Design the side plate that joins wing, launcher and landing gear inside a 21 kg target aircraft. Each aircraft has two, so 240 a year.

Datum: y aft from the firewall, z up from the floor, mm.
- It stands with its inner face 88 from the middle, between bulkheads whose facing sides are at y = 351 and 500, and runs on to a third at y = 598. All are 6 thick and can be slotted.
- Wing sleeve, 32 outside, at (405, 278.5): 270 N upward.
- Wing lead socket, 22 × 8, at (465, 280.5), reached through the plate.
- Launch pins, 16 in diameter, at (520, 234) and (584, 234): 415 N forward each.
- Tank cradle inside, held by M6 screws at (400, 234) and (480, 234). When the parachute opens, it pulls on the cradle at y = 432: 600 N downward on the front screw, 400 N on the rear one. Legs and nose skid are bolted under the cradle; a landing on the skid puts 1060 N upward on the front screw and 590 N downward on the rear one.
- The skin leaves room from z = 190 to 340.
- Petrol vapour and splashes.

All the loads lie in the plate's own plane, which suits 6 mm birch plywood. A laser cuts outline, tenons and holes in one go, so wing and launch pins stay in line with each other. Sealer keeps petrol out.

Bearing pressure settles the thickness. In a landing on the skid the front cradle screw puts 1060 N on 6 × 6 mm, or 29 MPa, before the glue helps; birch plywood bears about 60 under such a screw. A launch pin gives 415 / (16 × 6) = 4.3 MPa.

Between the first two bulkheads the plate is 107 mm high, enough to surround the sleeve. Behind them only the launch pins need it, so it narrows to a 44 mm tail centred on their holes, with 13.9 mm of wood above and below each. The tail passes through the middle bulkhead and ends in a tenon in the third. Sleeve and pins get 0.2 mm of clearance for glue. A 26 mm hole passes the wing's leads.

The part in build123d (millimetres):

```python
"""Cheek."""

import functools
from build123d import *

ADD = Mode.ADD
CUT = Mode.SUBTRACT
PLY = 6
FRONT_FRAME_Y = 345
WING_FRAME_Y = 500
BAY_FRAME_Y = 598
AFT_FRAME_Y = 854
BAY_Y = (BAY_FRAME_Y + PLY, AFT_FRAME_Y)
BOX_Y = (FRONT_FRAME_Y + PLY, WING_FRAME_Y)
PLAY = 0.2  # for glue, in the holes for sleeve and launch pins
CHEEK_Z = (205, 312)
CHEEK_TENONS = [(212, 238), (266, 292)]
CHEEK_TAIL, CHEEK_TAIL_TENON = (212, 256), (222, 246)  # through the wing frame; in the bay frame
CHEEK_BOLT_Y, CHEEK_BOLT_Z = (400, 480), 234
LEG_BOLT_HOLE = 6.6
LAUNCH_Z, LAUNCH_D = 234, 16
LAUNCH_Y = (520, 584)
WING_Z = 275
JOINER_Y = 405
JOINER_Z = 3.5
SLEEVE_D = 32
PIN_Z = 5.5
PLUG_Y = 465


def window(x, y, radius=0, mode=CUT):
    """A rectangle between limits, in a sketch."""
    with Locations((sum(x) / 2, sum(y) / 2)):
        size = abs(x[1] - x[0]), abs(y[1] - y[0])
        RectangleRounded(*size, radius, mode=mode) if radius else Rectangle(*size, mode=mode)


def holes(centres, d):
    with Locations(*centres):
        Circle(d / 2, mode=CUT)


def wider(limits, by):
    return min(limits) - by, max(limits) + by


@functools.cache
def make_cheek():
    """Carries the wing sleeve between the two wing frames, and the launch pins in its tail.

    Drawn flat: x is the brief's y, y is its z, and the thickness runs along z."""
    with BuildPart() as cheek:
        with BuildSketch():
            window(BOX_Y, CHEEK_Z, mode=ADD)
            for tenon in CHEEK_TENONS:
                window(wider(BOX_Y, PLY), tenon, mode=ADD)
            window((WING_FRAME_Y, BAY_FRAME_Y), CHEEK_TAIL, mode=ADD)
            window((BAY_FRAME_Y, BAY_Y[0]), CHEEK_TAIL_TENON, mode=ADD)
            holes([(y, CHEEK_BOLT_Z) for y in CHEEK_BOLT_Y], LEG_BOLT_HOLE)
            holes([(y, LAUNCH_Z) for y in LAUNCH_Y], LAUNCH_D + PLAY)
            holes([(JOINER_Y, WING_Z + JOINER_Z)], SLEEVE_D + PLAY)
            holes([(PLUG_Y, WING_Z + PIN_Z)], 26)
        extrude(amount=PLY)
    return cheek.part


result = make_cheek()
```
